Three small belt pulleys and one gear in a robot's wrist and roll drives need something to keep them on their shafts. It should be the same piece in all four places, 800 a year.

The shafts are 8 mm thick with an M3 thread in the end, and they stop about 0.5 mm inside the wheel's outer face. A key carries the torque. The pulley has 20 grooves at 3 mm pitch and a flange of 22 mm on its inner side only; on the outer side nothing yet stops the belt from running off. The belt is 6 mm wide, and its back runs at 20.7 mm diameter. A cover lies 5.7 mm beyond the pulley's outer face, and the screw head takes 3 mm of that. The wheel turns at up to about 4800 rpm.

One disc can do both jobs: hold the wheel on its shaft and be the pulley's missing flange.

For the belt it must stand higher than the belt's back. At 22 mm across it does so by 0.65 mm all round and matches the inner flange. For the shaft it needs only a 3.4 mm hole for the M3 screw. The key takes the torque, so the disc carries just the belt's small side force and the pull of its own screw, which bends it over the 8 mm bore because the shaft stops short of it.

A thickness of 1 mm is enough for that if the screw is tightened to only 0.5 N·m, with thread-locking compound. The screw then pulls with about 0.5 / (0.2 × 0.003) = 830 N, and the disc gives way at about 1.2 kN. An M3's usual 1.2 N·m would pull with 2 kN and dish the disc. With the 3 mm screw head it reaches 4 mm out, which leaves 1.7 mm to the cover.

I cut it by laser from 304 stainless sheet, which needs no plating. Tumbling then takes off the burr, because a sharp rim would fray the belt's edge.

The part in FreeCAD (millimetres):

```python
"""Small end washer."""

import math
import FreeCAD as App
import Part
from FreeCAD import Vector

M3_CLEAR = 3.4

BELT_PITCH = 3
SMALL_TEETH = 20

END_WASHER_T = 1


def pitch_radius(teeth):
    return teeth * BELT_PITCH / (2 * math.pi)


def end_washer(teeth):
    """It holds the pulley on its shaft and is its outer flange."""
    disc = Part.makeCylinder(round(pitch_radius(teeth) + 1.5), END_WASHER_T)
    hole = Part.makeCylinder(M3_CLEAR / 2, END_WASHER_T + 2, Vector(0, 0, -1))
    return disc.cut(hole)


result = end_washer(SMALL_TEETH)
Part.show(result)
```
